Two members, 90 either side of a trolley's centre, carry the hub from which a lifting mast hangs. Each spans between side bars whose inner faces are 524 apart; measured from its middle, a 10 mm hub plate rests on its top over 58 either way, and tie plates cover the top from 207 outward, level with the side bars' tops. The mast's weight and tilt put up to 2,300 N on one member, the finished centre unit must drop in between the side bars, and 120 members are made a year.

All the neighbours lie on the top face, so the member can be a plain length of tube with no holes, welded under the plates. S235 suits the welding, and the only work is a saw cut at each end.

The worst case is 2,300 N at the hub plate. With half going to each side, the bending moment at the plate's edge, 222 mm from the side bar's middle, is 1,150 N × 222 mm = 255 N m. A 35 mm square tube with 3 mm walls sees about 70 MPa, well below yield.

It is sawn to 523 mm, half a millimetre short of each side bar. The welded centre unit therefore drops in without forcing, and the load passes through the tie plates instead of the tube's ends.

The part in CadQuery (millimetres):

```python
"""Cross member."""

import cadquery as cq

GAUGE = 500
RUNNER_T = 8
HANGER_FLOAT = 2
HANGER_SLEEVE = (12.5, 17, RUNNER_T + 2 * HANGER_FLOAT)
TUBE = 35
TUBE_WALL = 3
TUBE_R = 4.5
LUG_T = 6
LUG_Y = GAUGE / 2 + HANGER_SLEEVE[2] / 2
BAR_Y = LUG_Y + LUG_T + TUBE / 2
CROSS_L = 2 * BAR_Y - TUBE - 1

length = CROSS_L
w = TUBE
h = TUBE

bore = (
    cq.Workplane("XY")
    .box(length, w - 2 * TUBE_WALL, h - 2 * TUBE_WALL)
    .edges("|X")
    .fillet(TUBE_R - TUBE_WALL)
)

result = cq.Workplane("XY").box(length, w, h).edges("|X").fillet(TUBE_R).cut(bore)
```
